In each wheel hub of a site robot, two 6206 ball bearings (30 × 62 × 16) share one 62 mm bore in an aluminium housing. A steel shaft collar, 37 mm in diameter and 48 mm long, sets their inner rings apart. A part is needed to do the same for the outer rings.

- It slides into the bore by hand, between the bearings.
- It may touch only the outer rings, whose faces can be used from 55 to 60 mm in diameter.
- It must clear the turning collar.
- A shoulder and a circlip in the housing close the stack.
- Side knocks on the wheel can send 1.6 kN through it.
- Sealed, greased space; -10 to 40 °C.
- 400 a year.

The length is what matters: 48 mm, the same as the collar, so that neither bearing is forced sideways. A ring turned from tube gives two square, parallel faces in one simple job.

The outside is 61.7 mm, 0.3 under the bore, so it slides in without scraping. The bore is 56 mm. That keeps the ring on the outer races and leaves 9.5 mm all round the collar. After the chamfers, 1 mm outside and 0.5 mm inside, the contact runs from 57 to 59.7 mm. That is 247 mm², and 1.6 kN presses on it with 6.5 MPa.

Aluminium 6061 carries this easily, and it grows with the housing, so the stack keeps its fit under the circlip. Against the steel collar it changes by only 0.02 mm over 40 °C, which the bearings' own end play takes up.

CAD program (OpenSCAD, mm):

```openscad
// Bearing spacer. Keeps the outer rings as far apart as the shaft's collar keeps the inner ones.

$fn = 180;

LEAD_IN = 0.5;
BEARING_D = 62;
BEARING_W = 16;
INNER_BEARING = 8;
OUTER_BEARING = 72;
SPACER_BORE = 56;
SPACER_L = OUTER_BEARING - INNER_BEARING - BEARING_W;

SPACER_D = BEARING_D - 0.3;
SPACER_CHAMFER = 1;

// Revolves a profile of (radius, z) corners about z.
module spin(profile) {
    rotate_extrude() polygon(profile);
}

// The outline of the outside, with a lead-in chamfer on each corner.
function turned(d, start, end, lead) = [
    [d / 2 - lead, start],
    [d / 2, start + lead],
    [d / 2, end - lead],
    [d / 2 - lead, end]
];

// The outline of a through bore with both mouths chamfered.
function bored(d, start, end, lead = LEAD_IN) = [
    [d / 2 + lead, end],
    [d / 2, end - lead],
    [d / 2, start + lead],
    [d / 2 + lead, start]
];

module spacer() {
    spin(concat(
        turned(SPACER_D, 0, SPACER_L, SPACER_CHAMFER),
        bored(SPACER_BORE, 0, SPACER_L)
    ));
}

spacer();
```
